This is the last long link of a robot arm: it rolls, carries two motors and holds the wrist in a fork. Datum: roll axis and the roll reducer's output face; x forward.

The output is 54 across with twelve M3 on a 40 circle. Round it is a fixed 86 bore that ends at x 38. The wrist pitches about x 185, 120° each way, and is 70 wide. Its reducer seats on the near side, 41 from the middle: 54 body, eight M3 on 62. A bearing sleeve seats opposite: 43 pilot, four M3 on 52.

The motors are 40 square, 94 and 84 long. They lie across at x 65, entered from the near side, and x 107, from the far side. Each has a slotted plate with four M3, 22 apart along x and 54 in z. Two stop pads, 40 × 10 × 4, face the wrist at x 121, z ±31, tilted 35°. Cables come through the output's middle. Gauge pins of 4 mm set the zeros: of roll from below at x 10, of pitch through the far tip at x 207, z -26. A service plate, 50 × 46, lies on top at x 79, z 48.5, with four M3 40 × 36 apart. A cover on each side takes four M3, and a guard on the gap's rear wall two, 60 apart. An earth ring takes an M4 in the far flank at x 49.5, z 27. Peak torques are 34 N m in roll and 23 in pitch. 500 a year.

Nose, motor room and fork in one piece keep the roll and pitch axes true to each other. The shape is hollow, so it is sand cast in A356, with cores for the room and the fork's gap, walls of about 4.5 mm and flanks of 8.

The nose is 82 across, 2 mm clear of the fixed bore, and the full body starts at x 39.5, 1.5 mm beyond it. A 6 mm wall takes the output screws.

The motors' axes are 42 apart, so their bodies pass with 2 mm between them. One window through both sides takes the pair, and the flat flanks at ±41 carry motors, reducer and sleeve alike.

The fork's tips are 5 mm thick and 72 apart, 1 mm clear of the wrist on each side. Their seats are bored in line. The gap's rear wall slopes back at 35° for the wrist's swing, and the pads sit there in milled recesses. This wall is 3.3 mm thick on its slopes, 4 behind the pads, and at the front corners of the motors' window only 2.5, which is thin for sand: that end of the window is cast 1 mm short, which leaves 3.3 there too, and milled to size. The program ends in the milled part; given stock, forearm_windows draws the window as cast.

CAD program (CadQuery, mm):

```python
"""Forearm. x = 0 lies 150 behind the roll reducer's output face; z = 0 is on the roll axis, and the near side is -y.
J4 is the roll, J5 the wrist's pitch and J6 the tool's roll."""

import math
import cadquery as cq

FOREARM = 335
STOP_PAD = (40, 10, 4)
ORIGIN_PIN = 4  # a gauge pin through a reamed hole here and one in the neighbour zeroes roll or pitch
J4_ORIGIN = 160
J5_ORIGIN = (22, -26)
LEAD_IN = 0.5
DRAFT = 1.5
PITCH = {3: 0.5}
CLEAR = {3: 3.4}
J4_UNIT = {"reach": 20, "out_d": 54, "out_pcd": 40, "out_count": 12, "bore": 22, "in_d": 34}
WRIST_UNIT = {"pcd": 62, "count": 8, "body": 54}
OUTPUT_PILOT = 2
BELTS = {"J5": (3, 20, 100), "J6": (3, 20, 72)}  # pitch; teeth: both pulleys, belt
J4_SEAT = 130
J4_OUTPUT = J4_SEAT + J4_UNIT["reach"]
FOREARM_REAR, FOREARM_SEAT, TIP_IN, TIP_LENGTH = 189.5, 41, 36, 52
FOREARM_ROWS = [(183, -47, 47, 58.5, 4, 4), (215, -47, 47, 60.5, 4, 4), (275, -48, 46, 61, 4, 4), (335, -46, 45, 61, 4, 4)]
NOSE_OD, NOSE_BORE, NOSE_WALL = 82, 72, 6
CROTCH_X = 282
CROTCH_HALF = 16
CROTCH_HOLE = 48
CROTCH_RAKE, J5_PAD_ALONG, J5_PAD_SUNK = 35, 18.5, 1
WRIST_SLOTS = [(x, z) for x in (-11, 11) for z in (-27, 27)]
FOREARM_SCREWS = [(197, 37.5), (197, -37.5), (367, 25), (367, -26)]
SERVICE, SERVICE_X, SERVICE_SEAT = (50, 46), 229, 48.5
SLEEVE_PILOT = 43
SLEEVE_PCD = 52
TUBE_FLANGE = 2
GUARD_SCREWS = [(-30, 0), (30, 0)]
NEAR, FAR = -1, 1


def sin(degrees):
    return math.sin(math.radians(degrees))


def cos(degrees):
    return math.cos(math.radians(degrees))


def tan(degrees):
    return math.tan(math.radians(degrees))


def flank(side, x=0, z=0):
    """A face that looks to one side."""
    return cq.Workplane(cq.Plane(origin=(x, side * FOREARM_SEAT, z), xDir=(1, 0, 0), normal=(0, side, 0)))


def level(z, x=0):
    return cq.Workplane("XY", origin=(x, 0, z))


def across(x):
    return cq.Workplane("YZ", origin=(x, 0, 0))


def sided(side, spots):
    """Spots (x, z) in the coordinates of a flank."""
    return [(x, -side * z) for x, z in spots]


def centres(joint):
    """The distance at which a belt is taut."""
    pitch, pulley, belt = BELTS[joint]
    return (belt - pulley) * pitch / 2


def tapped(part, face, spots, size, depth):
    """Blind threads, with the drill three pitches deeper."""
    pitch = PITCH[size]
    return part.copyWorkplane(face).pushPoints(spots).cboreHole(size - pitch, size, depth, depth + 3 * pitch)


def window(x, y, radius):
    middle = ((x[0] + x[1]) / 2, (y[0] + y[1]) / 2)
    return cq.Sketch().push([middle]).rect(abs(x[1] - x[0]), abs(y[1] - y[0])).reset().vertices().fillet(radius)


def panel(width, height, radius):
    return window((-width / 2, width / 2), (-height / 2, height / 2), radius)


def sideways(sketch, y0, y1):
    """A side view (x, z), drawn out from y0 to y1."""
    return cq.Workplane("XZ", origin=(0, y0, 0)).placeSketch(sketch).extrude(y0 - y1)


def running(lengths):
    run = [0]
    for length in lengths:
        run.append(run[-1] + length)
    return run


def passed(run, s):
    """How many marks of a running length lie at or before s."""
    return sum(1 for mark in run if mark <= s)


def section(row):
    """A closed section through a row: station, low, high, half width and two exponents of fullness."""
    station, low, high, half, n, m = row
    steps, edges = 16, []
    fine = [(math.copysign(abs(cos(a / 4)) ** (2 / n), cos(a / 4)), sin(a / 4) ** (2 / m) if 0 < a < 720 else 0) for a in range(721)]
    run = running(math.dist(a, b) + 1 / 400 for a, b in zip(fine, fine[1:]))
    unit = [fine[0]]
    for k in range(1, steps):
        s = run[-1] * k / steps
        i = passed(run, s) - 1
        t = (s - run[i]) / (run[i + 1] - run[i])
        unit.append(tuple(a + (b - a) * t for a, b in zip(fine[i], fine[i + 1])))
    unit.append(fine[-1])
    taper = [(v - 0.5) * half * tan(DRAFT) for _, v in unit]  # draft, from the parting in the middle
    for side in (1, -1):
        points = [cq.Vector(station, side * v * half, (low + high) / 2 + side * u * ((high - low) / 2 - t)) for (u, v), t in zip(unit, taper)]
        tangents = [points[1] - points[0], points[-1] - points[-2]]
        edges.append(cq.Edge.makeSpline(points, tangents, parameters=[float(k) for k in range(steps + 1)], scale=False))
    return cq.Wire.assembleEdges(edges)


def round_end(row, length, dome):
    """Rows that close a skin round a joint's axis; dome draws the sides in too."""
    station, low, high, half, n, m = row
    mid = (low + high) / 2
    return [(station + length * cos(a), mid + (low - mid) * sin(a), mid + (high - mid) * sin(a), half * (1 - dome * cos(a) ** 4), n, m) for a in range(78, 0, -12)]


def even(rows, count):
    """Rows at even steps, on curves that pass through the given ones without overshooting."""
    steps = [math.hypot(b[0] - a[0], max(abs(v - u) for u, v in zip(a[1:4], b[1:4]))) for a, b in zip(rows, rows[1:])]
    rates = [[(v - u) / h for u, v in zip(a, b)] for a, b, h in zip(rows, rows[1:], steps)]
    slopes = [rates[0], *([2 * p * q / (p + q) if p * q > 0 else 0 for p, q in zip(a, b)] for a, b in zip(rates, rates[1:])), rates[-1]]
    run, out = running(steps), []
    for i in range(count):
        s = run[-1] * i / (count - 1)
        k = min(passed(run, s), len(steps)) - 1
        t, h = (s - run[k]) / steps[k], steps[k]
        out.append([(1 + 2 * t) * (1 - t) ** 2 * a + t * (1 - t) ** 2 * h * p + t * t * (3 - 2 * t) * b + t * t * (t - 1) * h * q
                    for a, b, p, q in zip(rows[k], rows[k + 1], slopes[k], slopes[k + 1])])
    return out


def inset(rows, wall):
    out = []
    for k, (station, low, high, half, n, m) in enumerate(rows):
        a, b = rows[max(k - 1, 0)], rows[min(k + 1, len(rows) - 1)]
        thick = [wall * math.hypot(1, (b[i] - a[i]) / (b[0] - a[0])) for i in (1, 2, 3)]
        out.append((station, low + thick[0], high - thick[1], half - thick[2], n, m))
    return out


def forearm_skin(wall=0):
    rows = inset(FOREARM_ROWS, wall)
    rows += round_end(rows[-1], TIP_LENGTH - wall, 0.2)
    return cq.Workplane(obj=cq.Solid.makeLoft([section(row) for row in even(rows, 20)]))


def slab(x0, x1, half):
    return cq.Workplane("XY", origin=(x0, 0, 0)).box(x1 - x0, 2 * half, 140, centered=(False, True, True))


J5_MOTOR_X = FOREARM - centres("J5")
J6_MOTOR_X = FOREARM - centres("J6")
SERVICE_AT = level(SERVICE_SEAT, SERVICE_X)
J5_PAD_SEAT = panel(STOP_PAD[0] + 5, STOP_PAD[1] + 2, 5.5)


def j5_stop(k, length):
    """The seat of a stop pad on the crotch's raked face, drawn out of it or into it."""
    x = CROTCH_X - J5_PAD_SUNK * cos(CROTCH_RAKE) - J5_PAD_ALONG * sin(CROTCH_RAKE)
    z = CROTCH_HALF - J5_PAD_SUNK * sin(CROTCH_RAKE) + J5_PAD_ALONG * cos(CROTCH_RAKE)
    seat = cq.Plane(origin=(x, 0, k * z), xDir=(0, 1, 0), normal=(cos(CROTCH_RAKE), 0, k * sin(CROTCH_RAKE)))
    return cq.Workplane(seat).placeSketch(J5_PAD_SEAT).extrude(length)


def crotch(grow=0):
    """The gap between the fork's tips, cut back for the wrist's swing."""
    x, rise = CROTCH_X - grow, 50
    back = x - rise * tan(CROTCH_RAKE)
    edge = [(x, CROTCH_HALF), (back, CROTCH_HALF + rise), (405, CROTCH_HALF + rise)]
    return cq.Workplane("XZ").polyline(edge + [(u, -v) for u, v in edge[::-1]]).close().extrude(TIP_IN + grow, both=True)


def forearm_nose():
    """The tube behind the skin, with the output's pilot, the tube flange's recess and the bore."""
    front, r = J4_OUTPUT - OUTPUT_PILOT, J4_UNIT["out_d"] / 2
    recess, hole = (J4_UNIT["in_d"] + 1) / 2, (J4_UNIT["bore"] - 1.8) / 2
    profile = [(front, r + LEAD_IN), (front, NOSE_OD / 2), (front + 45, NOSE_OD / 2), (front + 45, hole),
               (J4_OUTPUT + TUBE_FLANGE, hole), (J4_OUTPUT + TUBE_FLANGE, recess), (J4_OUTPUT, recess),
               (J4_OUTPUT, r), (front + LEAD_IN, r)]
    return cq.Workplane("XY").polyline(profile).close().revolve(360, (0, 0, 0), (1, 0, 0))


def forearm_body():
    return (
        forearm_skin()
        .intersect(slab(FOREARM_REAR, 420, FOREARM_SEAT))
        .union(forearm_nose())
        .union(SERVICE_AT.placeSketch(panel(*SERVICE, 5)).extrude(-4))
    )


def forearm_room():
    room = forearm_skin(4.5).intersect(slab(FOREARM_REAR + 4, 300, FOREARM_SEAT - 8)).cut(crotch(4))
    for k in (-1, 1):
        room = room.cut(j5_stop(k, -4))
    for x, z in FOREARM_SCREWS[:2]:
        for side in (NEAR, FAR):
            room = room.cut(sideways(window((185, x + 5), (z * 0.86, z * 1.5), 3), side * 28, side * 50))
    start = J4_OUTPUT + NOSE_WALL
    room = room.union(across(start).circle(NOSE_BORE / 2).extrude(FOREARM_REAR + 6 - start))
    return room.cut(level(5 - NOSE_BORE / 2, J4_ORIGIN).circle(6).extrude(-10))


def forearm_windows():
    j5, j6 = J5_MOTOR_X, J6_MOTOR_X
    return [sideways(window((j5 - 22, j6 + 21.5), (-21.5, 21.5), 7), -60, 60),
            sideways(window((j5 - 10, j5 + 19), (-37, 30), 5), 20, 60),
            sideways(window((j6 - 19, j6 + 9), (-37, 30), 5), -60, -20),
            across(CROTCH_X + 5).circle(CROTCH_HOLE / 2).extrude(-25),
            level(SERVICE_SEAT - 12, SERVICE_X).placeSketch(window((-16, 20), (-19.5, 19.5), 15)).extrude(30)]


forearm = forearm_body().cut(crotch()).cut(forearm_room())
for opening in forearm_windows():
    forearm = forearm.cut(opening)
for k in (-1, 1):
    forearm = forearm.cut(j5_stop(k, STOP_PAD[2]))

# the wrist's seats, with a lead-in, and their screws
TIP = FOREARM_SEAT - TIP_IN
wrist_near, wrist_far = flank(NEAR, FOREARM), flank(FAR, FOREARM)
forearm = (
    forearm
    .copyWorkplane(wrist_near).pushPoints([(0, 0)])
    .cskHole(WRIST_UNIT["body"], WRIST_UNIT["body"] + 2 * LEAD_IN, 90, TIP + 1)
    .copyWorkplane(wrist_far).pushPoints([(0, 0)])
    .cskHole(SLEEVE_PILOT, SLEEVE_PILOT + 2 * LEAD_IN, 90, TIP + 1)
    .copyWorkplane(wrist_near)
    .polarArray(WRIST_UNIT["pcd"] / 2, 180 / WRIST_UNIT["count"], 360, WRIST_UNIT["count"]).hole(3, TIP)
    .copyWorkplane(wrist_far).polarArray(SLEEVE_PCD / 2, 45, 360, 4).hole(3, TIP)
    .copyWorkplane(wrist_far).pushPoints(sided(FAR, [J5_ORIGIN])).hole(ORIGIN_PIN, TIP)
)

# the roll output's screws
nose_face = cq.Workplane(cq.Plane(origin=(J4_OUTPUT, 0, 0), xDir=(0, -1, 0), normal=(-1, 0, 0)))
forearm = (
    forearm.copyWorkplane(nose_face)
    .polarArray(J4_UNIT["out_pcd"] / 2, 180 / J4_UNIT["out_count"], 360, J4_UNIT["out_count"])
    .hole(CLEAR[3], NOSE_WALL)
)

# motors, service cover and earth
forearm = tapped(forearm, flank(NEAR, J5_MOTOR_X), WRIST_SLOTS, 3, 5)
forearm = tapped(forearm, flank(FAR, J6_MOTOR_X), WRIST_SLOTS, 3, 5)
forearm = (
    forearm
    .copyWorkplane(SERVICE_AT).rarray(SERVICE[0] - 10, SERVICE[1] - 10, 2, 2).hole(3, 7)
    .copyWorkplane(flank(FAR, 199.5, 27)).pushPoints([(0, 0)]).hole(4, 8)
)

# side covers
for side in (NEAR, FAR):
    forearm = tapped(forearm, flank(side), sided(side, FOREARM_SCREWS[:2]), 3, 6)
    forearm = forearm.copyWorkplane(flank(side)).pushPoints(sided(side, FOREARM_SCREWS[2:])).hole(3, TIP)

# the crotch's guard and the roll's origin pin
pin_face = cq.Workplane(cq.Plane(origin=(J4_ORIGIN, 0, -NOSE_OD / 2), xDir=(1, 0, 0), normal=(0, 0, -1)))
forearm = (
    forearm
    .copyWorkplane(across(CROTCH_X)).pushPoints(GUARD_SCREWS).hole(3, 4)
    .copyWorkplane(pin_face).pushPoints([(0, 0)]).hole(ORIGIN_PIN, 6)
)

result = forearm
```
